- Purpose: a fixed axle that carries the front idler of a robot's track on the hull's side wall.
- Datum: the wall's outer face, z = 0, with z pointing outward.
- The wall has a slot 6.6 mm wide and 15.6 long overall. An M6 screw passes through slot and post, tightened to 6 N m (about 5,000 N), and sets the track's slack.
- Two bearings, 20 mm bore, sit at z = 20 to 34 and z = 40 to 54, with a loose ring between them. Their inner rings are 28.6 mm outside.
- A cap is clamped on the outer end. It must not squeeze the bearings; about 0.3 mm of end play is wanted.
- Load: two runs of track at 58 N each, 116 N together, at z = 37. The post must not slip along the slot.
- Outdoors, with splashes.
- 1,200 a year.

The screw does the holding, so the post is a clamped column. With friction of 0.15 the clamp resists 5,000 × 0.15 = 750 N along the slot, against 116 N from the track.

The first 20 mm is 25 mm in diameter. That covers the slot, stands broadly on the wall, and gives a shoulder that touches only the first bearing's inner ring. From there a 20 mm h7 seat runs 34.3 mm. The bearings and their ring take 34, so the cap lands on the post and leaves 0.3 mm of end play.

Bending at the shoulder is 116 N × 17 mm, under 3 MPa, so aluminium 6061-T6 is ample and keeps the piece light. It is turned from bar. The 6.6 mm hole is 54.3 mm long, eight times its diameter, so it is drilled from both ends to meet in the middle.

The part in CadQuery (millimetres):

```python
"""Idler post."""

import cadquery as cq

CLEAR = {3: 3.4, 4: 4.5, 5: 5.5, 6: 6.6, 8: 8.5}  # clearance holes
EDGE = 0.3  # lead-in on turned pieces
TRACK_Y = 133
IDLER_BEARING = (20, 47, 14, 28.6, 41)  # 6204-2Z
HORN_WAY = 6  # between the two bearings of a wheel or idler
WALL_Y = 96
IDLER_OUT_Y = TRACK_Y + HORN_WAY / 2 + IDLER_BEARING[2]
IDLER_IN_Y = 2 * TRACK_Y - IDLER_OUT_Y
IDLER_POST_D = 25
POST_PROUD = 0.3
IDLER_CAP_Y = IDLER_OUT_Y + POST_PROUD
IDLER_POST = (CLEAR[6], [(IDLER_POST_D, IDLER_IN_Y - WALL_Y), (IDLER_BEARING[0], IDLER_CAP_Y - IDLER_IN_Y)])


def bush(bore, steps):
    piece = cq.Workplane("XY")
    z = 0
    for d, length in steps:
        piece = piece.copyWorkplane(cq.Workplane("XY", origin=(0, 0, z))).circle(d / 2).extrude(length)
        z += length
    piece = piece.faces(">Z").workplane().hole(bore)
    return piece.faces("<Z or >Z").edges("%CIRCLE").chamfer(EDGE)


result = bush(*IDLER_POST)
```
